Two of these sit end to end on the shaft of a servo motor. Each carries one row of eight arc magnets and closes their magnetic circuit.

The shaft's seat is 14.03 mm across, ground and plain, without a key. The magnets have an inner radius of 13 mm and an outer radius of 16 mm. They are 25.4 mm long and about 7.8 mm wide at the foot, and they are glued on. The core must space them evenly by itself, and no magnet may be squeezed endways between the neighbours at the core's two ends: the other core at one, and a balance ring 30 mm across at the other.

Each row passes 0.1 mWb through the core between neighbouring poles and delivers up to 2.4 N m. The rotor turns at 6,000 rpm. A press fixture has to set the second core 7.5 degrees round from the first, and needs something to grip. 20,000 a year.

Steady flux in the core allows solid iron, and pressing and sintering gives the spacing ribs without cutting. The shape is the same along its whole length, as the press wants it.

The body is 26 mm across, to suit the magnets' inner radius. That leaves 6 mm of iron round the bore: 0.1 mWb through 6 x 25.7 mm is about 0.65 T, well below saturation. Eight ribs, 2 mm wide and 0.8 mm high, leave each magnet about 0.2 mm a side for glue. The fixture grips the same ribs to set the angle.

The length is 25.7 mm, so a magnet has 0.3 mm of play endways. The bore is sized to 14.00 mm after sintering. With 0.03 mm of press the contact pressure is roughly 110 MPa, which holds about 100 N m at a friction of 0.12, against the 2.4 N m needed. Chamfers of 0.5 mm at both ends start it on the shaft.

The model, in CadQuery:

```python
"""Rotor core. Back iron for one row of magnets, which lie between its ribs."""

import cadquery as cq

LEAD_IN = 0.5
EDGE_BREAK = 0.3
CORE_SEAT_D = 14
POLES = 8
MAGNET_L = 25.4  # one row
MAGNET_PLAY = 0.3  # along its pocket, between the balance ring and the ribs of the other core
CORE_L = MAGNET_L + MAGNET_PLAY
CORE_D = 26
CORE_RIB = (2, 0.8)  # width, height


ribs = (
    cq.Workplane("XY")
    .polarArray(CORE_D / 2, 180 / POLES, 360, POLES)
    .rect(2 * CORE_RIB[1], CORE_RIB[0])
    .extrude(CORE_L)
    .edges("|Z")
    .fillet(EDGE_BREAK)
)

core = (
    cq.Workplane("XY")
    .circle(CORE_D / 2)
    .extrude(CORE_L)
    .union(ribs)
    .faces(">Z")
    .workplane(origin=(0, 0, 0))
    .cskHole(CORE_SEAT_D, CORE_SEAT_D + 2 * LEAD_IN, 90)
    .faces("<Z")
    .workplane(origin=(0, 0, 0))
    .cskHole(CORE_SEAT_D, CORE_SEAT_D + 2 * LEAD_IN, 90)
)

result = core
```
